In a parallel gripper each finger hangs on two links. A pair of these parts, one on each side, joins the link pins to the fingertip and keeps it upright.

- The first 5 mm pin is the datum. The second is 20 mm outward and 16 mm back toward the palm. Both must sit tight, without play: the links turn on them.
- The fingertip takes M3 screws 2 mm outward of the datum, 14 and 24 mm forward of it. The part should end before 31 mm forward, where the fingertip widens.
- The pair stands 18.4 mm apart. The pins are 24 mm long and should not stick out.
- Load: sideways on the fingertip, 56 mm forward of the datum, 160 N when the finger is shut and 340 N when it is wide open. The second link's line of force passes 19 mm from the datum when shut and 23.6 mm when open, where the links lean 61.5° outward.
- 200 a year.

The load first. Shut, it is 160 x 56/19 = 470 N at the second pin; wide open, 340 x 56/23.6 = 810 N. The datum pin then bears that and the 340 N together, 1120 N, shared by two plates. In a 3 mm plate that presses on the hole with 560/(5 x 3) = 37 N/mm², so 6061-T6 is ample. Two such plates and the gap make 24.4 mm, and the 24 mm pins end just below the surface.

The part is flat, so a laser cuts it from sheet. A laser's hole is not true enough for a press fit, so the two pin holes are left small and reamed together in a jig to 4.98 mm. That sets both the grip on the pins and the distance between them, which keeps the fingers parallel. The screw holes, 3.4 mm, stay as cut.

The screws alone do not hold the fingertip upright. Wide open, the front two carry 340 x (56 - 14)/10 = 1430 N, 715 N each, while an M3 screw clamps with some 2000 N and so holds only about 300 N by friction; the fingertip would slip in the holes and tilt by about 2°. Each plate is therefore also glued to the fingertip with epoxy, over the whole 12 x 21 mm where they meet: the glue then bears about 7 N/mm², and such a joint holds 15 or more. Sealed anodising holds glue poorly, so both faces are first roughened and degreased. The screws clamp the joint, and a jig keeps the fingertip upright until the glue has set.

The outline follows the four holes with rounded corners and ends at 30 mm, 1 mm short of the fingertip's wider part. The plate has no bends and no countersinks, so it can be turned over and one shape serves both sides and both fingers. It is tumbled and anodised.

The model, in CadQuery:

```python
"""Finger plate."""

import cadquery as cq

PRESS = 0.02  # a pin's hole under its nominal size
INNER_PIVOT = (12, 68)
OUTER_PIVOT = (32, 52)
PLATE_T = 3
TIP_SCREWS = [(2, 14), (2, 24)]  # they clamp the fingertip; epoxy between it and the plate keeps it upright
CLEAR = {2: 2.4, 3: 3.4, 4: 4.5, 5: 5.5, 6: 6.6, 8: 9, 10: 10.5}


def plate(points, t, holes=()):
    """A flat piece with holes (u, v, diameter)."""
    part = cq.Workplane("XY").polyline([(u, v) for u, v, _ in points]).close().extrude(t)
    for u, v, radius in points:
        part = part.edges(cq.selectors.NearestToPointSelector((u, v, t / 2))).fillet(radius)
    for u, v, d in holes:
        part = part.faces(">Z").workplane(origin=(u, v, t)).hole(d)
    return part


FINGER_OFFSET = (OUTER_PIVOT[0] - INNER_PIVOT[0], OUTER_PIVOT[1] - INNER_PIVOT[1])

u, v = FINGER_OFFSET

result = plate([(-7, -6, 7), (u + 7, v - 12, 7), (u + 7, 4, 6), (u + 2, 16, 5), (10, 30, 5), (-7, 30, 3)], PLATE_T,
               [(0, 0, 5 - PRESS), (u, v, 5 - PRESS), *((x, z, CLEAR[3]) for x, z in TIP_SCREWS)])
```
